- Closes the gearbox of a small walking toy from above, caps its bearings, holds six legs and carries the circuit board.
- Datum: x sideways, y aft from the crank shaft's middle, z from the floor.
- Chassis below, split at z 20.5: four 3.4 mm spigots at x ±12.3, y ±6.9, up to z 21.3, with 1.35 mm pilot holes.
- Crank journals, 4.0 mm, at y 0, z 20.5. Gear pins, 1.0 mm, at y −6.4, z 20.5 and y −3.74, z 15.29.
- Hip pegs, 2.2 mm: x ±12, y ±13.5, to z 25.0; x ±13.4, y 0, to z 25.7. All six enter together.
- Gears rise to z 25.4; board underside at z 25.8.
- Cranks turn just outside the bearing walls, from x ±5.25 to ±8.75, and rise to z 25.1.
- Motor, 7.0 mm by 16 long: x 0, z 15.29, from y 5.0 to 21.0. This part holds it down through a 2 mm foam pad and stops it from sliding aft.
- Board fixings: 1.6 mm holes at x ±4.5, y −10; a screw at x 2.4, y 12; a 2.2 mm hole at x 0, y 5.1, under the receiver's back at z 29.5.
- Under the board's tail, opening aft: a charge socket 7.5 mm wide at x 4.6, down to z 23.35; a switch slider at x −4.6, whose 3.0 mm neck moves 1.5 mm along a sill at z 23.0.
- Shell rests at z 29.5 over x ±8.4, y −3.6.
- The battery, ahead of y −18.5, must lift out with this part fitted.
- A hand pinch pushes the middle hips up, with 54 N on one side and 42 N on the other.
- 100,000 yearly, indoor dust, grease.

The gears reach z 25.4 and the board starts at 25.8, so a closed roof won't fit between them. I put a 1.25 mm plate at z 24 and cut windows through which the gears stand. The plate stops at y −17, leaving the battery's bay open.

From the plate, walls come down to the split and form the upper halves of the journal and pin seats. A finger on each wall reaches down the chassis's slot and clamps the lower gear pin.

Finding six pegs at once is the awkward moment in assembly, so each 2.4 mm hip hole opens with a 0.5 mm funnel. The more heavily loaded middle hip pushes up with 54 N, or 27 N on each of the two screws beside it. Two more hold the other side, and all four heads sit in wells over the spigots.

Posts carry the board, and two bosses take the shell's screws. It is one PC moulding, tough enough for those bosses, parting at the wall's lower edge and stepping up over the leg openings.

CAD program (CadQuery, mm):

```python
"""Gear cover."""

import math
import cadquery as cq

DRAFT = 1.0  # degrees
SIDES = (1, -1)  # left, right
HIP_Z = 20.5  # leg arms, crank shaft, and the split between chassis and gear cover
CORNER_X, CORNER_Y = 12.0, 13.5  # upright axes of the front and rear legs
MIDDLE_X = 13.4  # upright axis of each middle leg
TAIL_Y = 25.8
RIM = [(-28.3, 13.0), (-27.8, 22.0), (-27.0, 23.3), (-25.2, 24.2), (-15.9, 26.3), (-13.0, 28.4), (-11.0, 27.5), (5.5, 26.2), (15.5, 25.35), (TAIL_Y, 25.35)]
SHELL_SCREW = (8.4, -3.6)
POCKET_Z = 30.5
PLAY = 0.2  # on the diameter of a moulded bearing
FINE_PLAY = 0.1  # where play would spoil a mesh or shorten the stroke
END_PLAY = 0.15  # at each end
LEAD_IN, FUNNEL = 0.3, 0.5  # the cover's funnels find six pegs at once
SCREW_L = 5.0
SCREW_HEAD_D = 3.2
SCREW_PILOT, SCREW_CLEAR, SCREW_BOSS, SCREW_CUP = 1.35, 1.9, 3.6, 5.6
PEG, SOCKET_D = 2.2, 4.6
YOKE_PEG_TOP = 25.7
CORNER_HUB_H = 2.5
YOKE = (1.3, 2.9, 3.35)  # half sizes of its frame
WALL = 1.2
BODY = [(9.7, -28.5), (11.7, -26.7), (14.6, -16.4), (15.7, -7.0), (15.7, 4.0), (14.3, 16.4), (12.5, 22.6), (10.8, 25.7)]
OPENING_Y = 16.2
PILLAR_X = 12.3
PILLAR_Y = 6.9
PILLARS = [(side * PILLAR_X, end * PILLAR_Y) for side in SIDES for end in SIDES]
SPIGOT_D, SPIGOT_TOP = 3.4, HIP_Z + 0.8  # on each pillar, round its screw
HIPS = [(side * x, y, half) for side in SIDES for x, y, half in ((CORNER_X, -CORNER_Y, CORNER_HUB_H), (MIDDLE_X, 0, YOKE[2]), (CORNER_X, CORNER_Y, CORNER_HUB_H))]
COVER_Z, COVER_FRONT = (24.0, 25.25), -17.0  # the cover's plate
YOKE_BOSS_TOP = YOKE_PEG_TOP + 0.3
COVER_GAP = 0.1  # to the shell's edge
MODULE, OUTPUT_MODULE = 0.3, 0.4  # the last stage takes the shocks of the kicks
PINION_TEETH = 9
SECOND_TEETH = 30
OUTPUT_TEETH = 23
FACE_W = 1.5
SECOND_Y = -OUTPUT_MODULE * (PINION_TEETH + OUTPUT_TEETH) / 2
CROWN_DROP = 63.0  # degrees below the second gear
CROWN_Y = SECOND_Y + MODULE * (PINION_TEETH + SECOND_TEETH) / 2 * math.cos(math.radians(CROWN_DROP))
MOTOR_Z = HIP_Z - MODULE * (PINION_TEETH + SECOND_TEETH) / 2 * math.sin(math.radians(CROWN_DROP))
GEARBOX_X, GEARBOX_Y = 3.9, (-8.7, 3.7)
SECOND_X, PINION_W = -GEARBOX_X + END_PLAY, 2.85
PIN_D = 1.0
HUB_D = 4.0
CRANK_X = GEARBOX_X + WALL + END_PLAY
CAM_W = 1.2
CRANK_L = 3.5
MOTOR_D = 7.0
MOTOR_L = 16.0
MOTOR_Y = 5.0
PAD, PAD_SQUEEZE = (4.0, 6.0, 2.0), 0.65  # foam that keeps the motor from turning
PAD_Z = MOTOR_Z + MOTOR_D / 2 - PAD_SQUEEZE
CLAMP_Y, MOTOR_STOP = (7.5, 15.6), (-0.9, 0.55)
BOARD_Z, BOARD_T = 25.8, 0.8
BOARD_TOP = BOARD_Z + BOARD_T
BOARD_POSTS, BOARD_POST_D = [(side * 4.5, -10.0) for side in SIDES], 1.4
BOARD_SCREW = (2.4, 12.0)
RECEIVER_Z = 29.5
RECEIVER_POST, RECEIVER_POST_D = (0.0, 5.1), 1.8  # rises through the board and bears a finger on the lens
USB_AT, USB = (4.6, 21.75), (7.5, 5.0, 2.45)  # USB Micro-B receptacle, mouth 6.9 x 1.85
SWITCH_AT = (-4.6, 21.9)
SWITCH_TRAVEL = 1.5
SLIDER_SILL = 23.0
SLIDER_NECK = (3.0, 23.7, 26.0)
PORTS = [(USB_AT[0], USB[0] + 0.6, USB[2] + 0.2), (SWITCH_AT[0], SLIDER_NECK[0] + SWITCH_TRAVEL + 0.5, BOARD_Z - SLIDER_SILL)]  # openings in the tail: x, width, depth under the board


def mirrored(half):
    """A closed outline from its left half."""
    return [*half, *((-x, y) for x, y in reversed(half) if x)]


def rectangle(x0, x1, y0, y1):
    (x0, x1), (y0, y1) = sorted((x0, x1)), sorted((y0, y1))
    return cq.Wire.makePolygon([cq.Vector(x, y) for x, y in ((x0, y0), (x1, y0), (x1, y1), (x0, y1))], close=True)


def grown(wire, by):
    """The same outline further out, or further in."""
    return wire.offset2D(by, "intersection")[0]


def drafted(wire, z0, z1, draft=DRAFT):
    """A prism on the outline at z0 that narrows toward z1."""
    return cq.Workplane("XY").add(wire).toPending().extrude(z1 - z0, taper=draft).translate((0, 0, z0))


def turned(profile, at=(0, 0)):
    """An upright solid of revolution from (radius, z) corners; it is closed along its axis."""
    points = [(0, profile[0][1]), *profile, (0, profile[-1][1])]
    return cq.Workplane("XZ").polyline(points).close().revolve(360, (0, 0), (0, 1)).translate((*at, 0))


def post(at, d, z0, z1, draft=DRAFT):
    """A round boss or hole of diameter d at z0 that narrows toward z1."""
    return turned([(d / 2, z0), (d / 2 - abs(z1 - z0) * math.tan(math.radians(draft)), z1)], at)


def across(points, reach=50.0):
    """A profile drawn right through the toy."""
    return cq.Workplane("YZ", origin=(-reach, 0, 0)).polyline(points).close().extrude(2 * reach)


def bore(at, d, mouth, floor, lead_in=LEAD_IN):
    """An upright hole with a lead-in at its mouth."""
    way = math.copysign(1, floor - mouth)
    return turned([(d / 2 + lead_in, mouth), (d / 2, mouth + way * lead_in), (d / 2, floor)], at)


def peg(at, d, root, tip):
    """An upright peg with a lead-in at its tip."""
    way = math.copysign(1, tip - root)
    return turned([(d / 2, root), (d / 2, tip - way * LEAD_IN), (d / 2 - LEAD_IN, tip)], at)


def crown_slot(play=0.0):
    """The tapered way down to the crown gear's pin; a finger of the cover fills it."""
    return mirrored([(PIN_D / 2 + gap - play, z) for gap, z in ((0, MOTOR_Z), (0.01, MOTOR_Z + 0.2), (0.25, MOTOR_Z + 0.5), (0.45, HIP_Z + 0.1))])


def motor_bed(play):
    """The can lies on its floor."""
    origin = (0, MOTOR_Y - 0.05, MOTOR_Z + play / 2)
    return cq.Workplane("XZ", origin=origin).circle((MOTOR_D + play) / 2).extrude(-(MOTOR_L + 0.1))


def cover_outline():
    wire = cq.Wire.makePolygon([cq.Vector(x, y) for x, y in mirrored(BODY)], close=True)
    return grown(wire.fillet2D(1.5, wire.Vertices()), -0.1)


def cover_opening():
    """The leg openings in the cover's flanks."""
    return drafted(rectangle(-60, 60, -OPENING_Y - 0.2, OPENING_Y + 0.2), HIP_Z, COVER_Z[0], 3)


def above_cover():
    """The top of the cover's wall follows the shell's edge."""
    edge = [(y + COVER_GAP, z - COVER_GAP) for y, z in RIM[1:-1]]
    front = drafted(rectangle(-9.9, 9.9, -40, BODY[0][1] + 3), 40, edge[0][1])
    return across([(-60, edge[0][1]), *edge, (60, COVER_Z[1]), (60, 60), (-60, 60)]).union(front)


bottom, top = COVER_Z
body, high = cover_outline(), 30

# Wall up to the shell's edge, and the plate, which leaves the cell's bay open
cover = drafted(body, HIP_Z, high).cut(above_cover())
room = drafted(grown(body, -WALL), HIP_Z, high)
cover = cover.cut(room.cut(drafted(rectangle(-30, 30, COVER_FRONT, 40), high, bottom)))
room = drafted(grown(body, -WALL - 0.05), high, top)
cover = cover.cut(room.intersect(drafted(rectangle(-30, 30, COVER_FRONT, 40), high, top)))
cover = cover.cut(cover_opening())

# Windows for the gears, and for the parts and leads under the board's tail
thrust = SECOND_X + PINION_W + FACE_W + END_PLAY
cover = (
    cover
    .cut(drafted(rectangle(-GEARBOX_X + 0.04, -1.0, -GEARBOX_Y[1], GEARBOX_Y[1]), top, bottom))
    .cut(drafted(rectangle(thrust - FACE_W - 0.6, thrust, SECOND_Y - 3.6, SECOND_Y + 3.6), top, bottom))
    .cut(drafted(rectangle(-8.9, 8.9, CLAMP_Y[1] + WALL / 2 + 0.3, TAIL_Y - 1.5), top, bottom))
)
for x, w, depth in PORTS:
    cover = cover.cut(drafted(rectangle(x - w / 2, x + w / 2, TAIL_Y - 3, 60), top, BOARD_Z - depth, 3))

# Bearing caps, with a finger over the crown gear's pin
for side in SIDES:
    x0, x1 = side * GEARBOX_X, side * (GEARBOX_X + WALL)
    cap = drafted(rectangle(x0 - side * 0.03, x1 + side * 0.03, GEARBOX_Y[0], GEARBOX_Y[1] + 0.6), bottom, HIP_Z, DRAFT / 2)
    finger = drafted(rectangle(x0 - side * 0.06, x1 + side * 0.06, CROWN_Y - 2, CROWN_Y + 2), bottom, MOTOR_Z + PIN_D / 2, DRAFT / 2)
    cover = cover.union(cap).union(finger.intersect(across([(CROWN_Y + y, z) for y, z in crown_slot(0.04)])))

# The split bearings of the cranks' hubs and of the second gear's pin
for y, d in ((0, HUB_D + FINE_PLAY), (SECOND_Y, PIN_D)):
    cover = cover.cut(cq.Workplane("YZ", origin=(-CRANK_X, y, HIP_Z)).circle(d / 2).extrude(2 * CRANK_X))

# Rib that takes the second gear's end thrust
cover = cover.union(drafted(rectangle(thrust + 0.03, thrust + 1.3, SECOND_Y - 2.0, SECOND_Y + 2.0), bottom, HIP_Z + PIN_D, DRAFT / 2))

# Ribs over the motor, and the seat of its pad
for y in CLAMP_Y:
    cover = cover.union(drafted(rectangle(-2.9, 2.9, y - WALL / 2 - 0.05, y + WALL / 2 + 0.05), bottom, MOTOR_Z + 2.4, DRAFT / 2))
cover = cover.cut(motor_bed(PLAY / 2))
cover = cover.union(drafted(rectangle(-1.0, 1.0, *CLAMP_Y), bottom, PAD_Z + PAD[2]))
for end, low in ((TAIL_Y - 0.8, HIP_Z), (TAIL_Y - 1.6, MOTOR_Z + 2.2)):  # stop behind the motor
    cover = cover.union(drafted(rectangle(*MOTOR_STOP, MOTOR_Y + MOTOR_L + 0.3, end), bottom, low, DRAFT / 2))

# Leg sockets and pillars
for x, y, hub in HIPS:
    mouth = HIP_Z + hub + END_PLAY
    if y:
        socket = post((x, y), SOCKET_D, bottom, mouth)
    else:
        socket = post((x, y), SOCKET_D, top, YOKE_BOSS_TOP).intersect(drafted(body, HIP_Z, high))
    cover = cover.union(socket).cut(bore((x, y), PEG + PLAY, mouth, high, FUNNEL))
for at in PILLARS:
    cover = (
        cover
        .union(post(at, SCREW_CUP + 0.1, bottom, HIP_Z))
        .cut(post(at, SCREW_HEAD_D + 0.3, top, SPIGOT_TOP + WALL))
        .cut(bore(at, SPIGOT_D + FINE_PLAY, HIP_Z, SPIGOT_TOP))
        .cut(post(at, SCREW_CLEAR, SPIGOT_TOP, SPIGOT_TOP + WALL, 0))
    )

# Bosses for the shell, posts and a boss for the board
for side in SIDES:
    at = (side * SHELL_SCREW[0], SHELL_SCREW[1])
    cover = cover.union(post(at, SCREW_BOSS + 0.15, top, POCKET_Z - 1.0))
    cover = cover.cut(bore(at, SCREW_PILOT, POCKET_Z - 1.0, POCKET_Z - SCREW_L - 0.5))
for at in BOARD_POSTS:
    cover = cover.union(post(at, 2 * BOARD_POST_D, top, BOARD_Z))
    cover = cover.union(peg(at, BOARD_POST_D, BOARD_Z, BOARD_TOP + 2 * LEAD_IN))
cover = (
    cover
    .union(post(RECEIVER_POST, RECEIVER_POST_D, top, RECEIVER_Z - 0.1))
    .union(post(BOARD_SCREW, SCREW_BOSS, top, BOARD_Z))
    .union(post(BOARD_SCREW, SCREW_BOSS, bottom, BOARD_TOP - SCREW_L - 0.2))
    .cut(bore(BOARD_SCREW, SCREW_PILOT, BOARD_Z, HIP_Z))
)
for side in SIDES:  # under the board's tail
    cover = cover.union(drafted(rectangle(side * 9.1, side * 10.3, 19, 22), top, BOARD_Z))

# Windows for the eccentrics and the cranks
for x, y in ((CRANK_X + CAM_W + 0.3, 3.5), (CRANK_X + CRANK_L + 0.35, 1.75)):
    for side in SIDES:
        cover = cover.cut(drafted(rectangle(side * (GEARBOX_X + WALL), side * x, -y, y), high, bottom, DRAFT / 2))

result = cover
```
